Last link of a small robot arm: it turns with the last joint and offers the tool face. Heights are from the tool face toward the arm.

- Tools bolt on to ISO 9409-1-50-4-M6: four M6 on a 50 circle, recess 31.5, one 6 mm pin on the same circle.
- The joint's spigot is 53.96 in diameter and 8 long, with its end at 32.9. It has six radial M3 threads at 36.9 and a 2 mm dowel at radius 24.5, midway between two of the threads. An O-ring of 1 mm cord in a groove of the spigot, at 39.6, seals in this part's bore.
- Two sealing rings, one over the other, lie over those screws. The inner one has a bore of 59.5; both are about 8 wide.
- Inside sits a round circuit board, 42 across, on two 5 mm posts with M3 studs, 33 apart. It needs 11 mm above it for plugs and a loop of spare lead.
- An M8 x 1 panel socket faces sideways at height 26; its flange is 10 across, and the cap that screws on against the flange is 12 across.
- Torque to 13 N m. Splash-tight from the tool side.
- Yearly need: 1,500.

Nearly every surface is round about one axis, so this is a turned part in 6061-T6, 63 mm across, with the holes milled and drilled afterwards. The load is small: 13 N m is about 80 N on each of six screws.

The inside is a cup of 44 mm, which leaves 1 mm round the board. Its floor lies at 15 mm. That depth comes from the tool threads: M6 needs 10 mm of thread and 12 mm of drilling right at the cup's edge, and another 3 mm of depth keeps the holes out of the electronics.

The cup's wall is 9.5 mm thick. A flat spot 28 mm from the axis seats the M8 socket's flange and still leaves 6 mm for its thread.

At the arm end the wall steps down to 59.4 mm outside, so the sealing rings lie over the countersunk screws and stop against the step.

The model, in CadQuery:

```python
"""Tool bracket. The tool face lies on z = 0 and looks down."""

import math
import cadquery as cq

TOOL_OFFSET = 81.9
LEAD_IN = 0.5
BAND_T = 2  # slide ring and flat ring together
DOWEL_D, DOWEL_L = 2, 6  # clocks each spigot
PITCH = {2: 0.4, 2.5: 0.45, 3: 0.5, 4: 0.7, 5: 0.8, 6: 1}
SUNK_HEAD = {3: (5.6, 2.8), 4: (7.5, 3.9)}  # DIN 965: head, six-lobe recess T10 and T20
SUNK_BY = 0.3

# size 0: wrists
d, out, band = 63, 45, 8
socket, recess, seam_m, seam_n = 54, 44, 3, 6
neck = d + 0.4 - 2 * BAND_T  # under the rings, which stand 0.2 proud
dowel_r = (socket + recess) / 4

TOOL_PCD, TOOL_RECESS, TOOL_RECESS_H, TOOL_PIN_D, TOOL_PIN_L = 50, 31.5, 6, 6, 12  # ISO 9409-1-50-4-M6
TOOL_FLOOR = 15
TOOL_POST_THREAD = 5
TOOL_BOARD_SCREWS = [(0, -16.5), (0, 16.5)]
SOCKET_M = 8
SOCKET_Z = 26
SOCKET_SEAT = 28
SOCKET_SPOT = 12.5
TOOL_SEAM = TOOL_OFFSET - out


def tapped(body, plane, points, m, depth):
    """A blind thread, drilled two pitches deeper."""
    for size, length in ((m, depth), (m - PITCH[m], depth + 2 * PITCH[m])):
        body = body.copyWorkplane(plane).pushPoints(points).hole(size, length)
    return body


top = TOOL_SEAM - band / 2
end = TOOL_SEAM + band / 2

bracket = (
    cq.Workplane("XZ")
    .polyline([
        (0, TOOL_RECESS_H),
        (TOOL_RECESS / 2, TOOL_RECESS_H),
        (TOOL_RECESS / 2, LEAD_IN),
        (TOOL_RECESS / 2 + LEAD_IN, 0),
        (d / 2 - LEAD_IN, 0),
        (d / 2, LEAD_IN),
        (d / 2, top),
        (recess / 2, top),
        (recess / 2, TOOL_FLOOR),
        (0, TOOL_FLOOR),
    ])
    .close()
    .revolve(360, (0, 0), (0, 1))
)
socket_ring = (
    cq.Workplane("XZ")
    .polyline([
        (socket / 2, top),
        (neck / 2, top),
        (neck / 2, end),
        (socket / 2 + LEAD_IN, end),
        (socket / 2, end - LEAD_IN),
    ])
    .close()
    .revolve(360, (0, 0), (0, 1))
)
bracket = bracket.union(socket_ring)

# seam screws, from just outside the neck
countersink_d = SUNK_HEAD[seam_m][0] + 2 * SUNK_BY
screw_r = neck / 2 + 0.3
for k in range(seam_n):
    angle = math.radians(90 + 180 / seam_n + 360 * k / seam_n)
    x, y = math.cos(angle), math.sin(angle)
    seam_screw = cq.Workplane(cq.Plane((screw_r * x, screw_r * y, TOOL_SEAM), (0, 0, 1), (x, y, 0)))
    bracket = (
        bracket.copyWorkplane(seam_screw)
        .pushPoints([(0, 0)])
        .cskHole(seam_m + 0.2, countersink_d + 0.6, 90, depth=6)
    )

# seam dowel, on the socket's floor
bracket = (
    bracket.copyWorkplane(cq.Workplane("XY", origin=(0, 0, top)))
    .pushPoints([(0, dowel_r)])
    .hole(DOWEL_D + 0.1, DOWEL_L / 2 + 0.5)
)

# tool face
tool_face = cq.Workplane(cq.Plane((0, 0, 0), (1, 0, 0), (0, 0, -1)))
at = TOOL_PCD / 2 * math.sqrt(0.5)
bracket = tapped(bracket, tool_face, [(at, at), (-at, at), (-at, -at), (at, -at)], 6, 10)
bracket = (
    bracket.copyWorkplane(tool_face)
    .pushPoints([(TOOL_PCD / 2, 0)])
    .hole(TOOL_PIN_D, TOOL_PIN_L / 2 + 1)
)

# board screws
floor = cq.Workplane("XY", origin=(0, 0, TOOL_FLOOR))
bracket = tapped(bracket, floor, TOOL_BOARD_SCREWS, 3, TOOL_POST_THREAD)

# side socket
seat = cq.Workplane("YZ", origin=(SOCKET_SEAT, 0, SOCKET_Z))
bracket = bracket.cut(seat.circle(SOCKET_SPOT / 2).extrude(5))
bracket = (
    bracket.copyWorkplane(seat)
    .pushPoints([(0, 0)])
    .hole(SOCKET_M, SOCKET_SEAT - recess / 2 + 1)
)

result = bracket
```
